Pupils open this panel on a robot's chest often, with no tool. It covers a 27 × 14 mm hatch, centred 1.5 mm below the panel's centre, and two screw wells, 4 mm across, at 8.7 mm either side and 9.1 mm above that centre. An infrared receiver sits under the hatch and must work with the panel on.

The chest's face is flat for 17.5 mm to each side of the centre. A switch opening begins 12.7 mm above it. The switch's knob stands 1 mm above the face and must not be struck when the robot falls on its chest. Beyond the switch, 19.4 mm above the centre, the cover has a ridge 1.7 mm high.

The cover has two slots, 3.7 mm wide, reaching from 10.4 to 12.6 mm above and below the centre. Behind each is a ledge, with its inner side 12.65 mm from the centre. The upper ledge ends 6.25 mm under the face; the lower one is cut off at 4.8 mm by the arch for the hips. 2,000 a year.

The receiver decides the material: a dark polycarbonate that passes infrared. PC also stands the repeated bending of snap hooks.

The panel is 32 × 24.5 mm, which covers hatch and wells and stops 0.45 mm short of the switch. It is 1.7 mm thick, so it stands 0.7 mm above the knob, level with the ridge, and the two take the fall.

Two hooks, 3.4 mm wide and 1.05 mm thick at the root, go through the slots. Their barbs catch 0.47 mm of the ledges. To pass the slots they bend by 0.55 mm, which over 6.2 mm strains them by 1.5 × 1.05 × 0.55 / 6.2² = 2.3 percent. The barbs' tops slope by 30 degrees, so a firm pull frees them.

For that pull there is a notch under the edge beside each hook, 8 mm wide, 1.5 mm deep and 0.6 mm high, for a fingernail. The mould needs no slides: two noses of the cavity reach down along the hooks and form the tops of the barbs. The hooks' flanks stand 7.8 mm deep in the mould and would drag if they were straight, so they taper by 0.5 degrees a side, to 3.26 mm at the tips.

The lower hook needs more ledge than the arch leaves it: at 4.8 mm the ledge ends 1.45 mm too near the face, and the panel's lower edge can lift by 1.4 mm and rattles. A hook shortened to suit would strain by 1.5 × 1.05 × 0.55 / 4.75² = 3.8 percent. So both hooks are drawn for the full depth, and the cover's designer is asked to carry the lower ledge 1.45 mm on into the arch, to 6.25 mm under the face, like the upper one. There it still clears the battery's plug by 2 mm.

The model, in build123d:

```python
"""Chest panel. Of a dark grade that passes infrared to the receiver. Two hooks snap it over the screw wells;
their barbs are ramped, so that a nail in one of the notches prises it off."""

import math
from build123d import *

DRAFT = 3
PANEL_W = 32
PANEL_L = 24.5
PANEL_T = 1.7
PANEL_R = 2
NAIL_X, NAIL_W, NAIL_L, NAIL_H = 6.5, 8, 1.5, 0.6  # a notch under the panel's edge beside each hook
HOOK_W, HOOK_T, HOOK_L, BARB, BARB_L = 3.4, 1.05, 6.2, 0.55, 1.6
HOOK_DRAFT = 0.5  # on the hooks' flanks, so that they leave the mould
HOOK_LEAN, BARB_RAMP = HOOK_L * math.tan(math.radians(DRAFT)), BARB * math.tan(math.radians(30))


def nail_notches():
    with BuildPart() as notches:
        with BuildSketch(Plane.XY.offset(NAIL_H)), Locations((NAIL_X, -PANEL_L / 2), (-NAIL_X, PANEL_L / 2)):
            RectangleRounded(NAIL_W, 2 * NAIL_L, 0.8)
        extrude(amount=-1, taper=-DRAFT)
    return notches.part


edge, knee = PANEL_L / 2, PANEL_L / 2 + HOOK_LEAN
with BuildPart() as hook:
    with BuildSketch(Plane.YZ):
        Polygon((edge - HOOK_T, 0), (knee - HOOK_T + 0.1, -HOOK_L - BARB_L), (knee - 0.2, -HOOK_L - BARB_L),
                (knee + BARB, -HOOK_L - BARB_RAMP - 0.3), (knee + BARB, -HOOK_L - BARB_RAMP), (knee, -HOOK_L), (edge, 0), align=None)
    extrude(amount=HOOK_W, both=True)
    with BuildSketch():
        Rectangle(HOOK_W, 2 * PANEL_L)
    extrude(amount=-2 * HOOK_L, taper=HOOK_DRAFT, mode=Mode.INTERSECT)  # trims the flanks, narrower toward the tip

with BuildPart() as panel:
    with BuildSketch():
        RectangleRounded(PANEL_W, PANEL_L, PANEL_R)
    extrude(amount=PANEL_T, taper=DRAFT)
    fillet(panel.edges().group_by(Axis.Z)[-1], 0.5)
    add(nail_notches(), mode=Mode.SUBTRACT)
    for turn in (0, 180):
        add(Rot(0, 0, turn) * hook.part)

result = panel.part
```
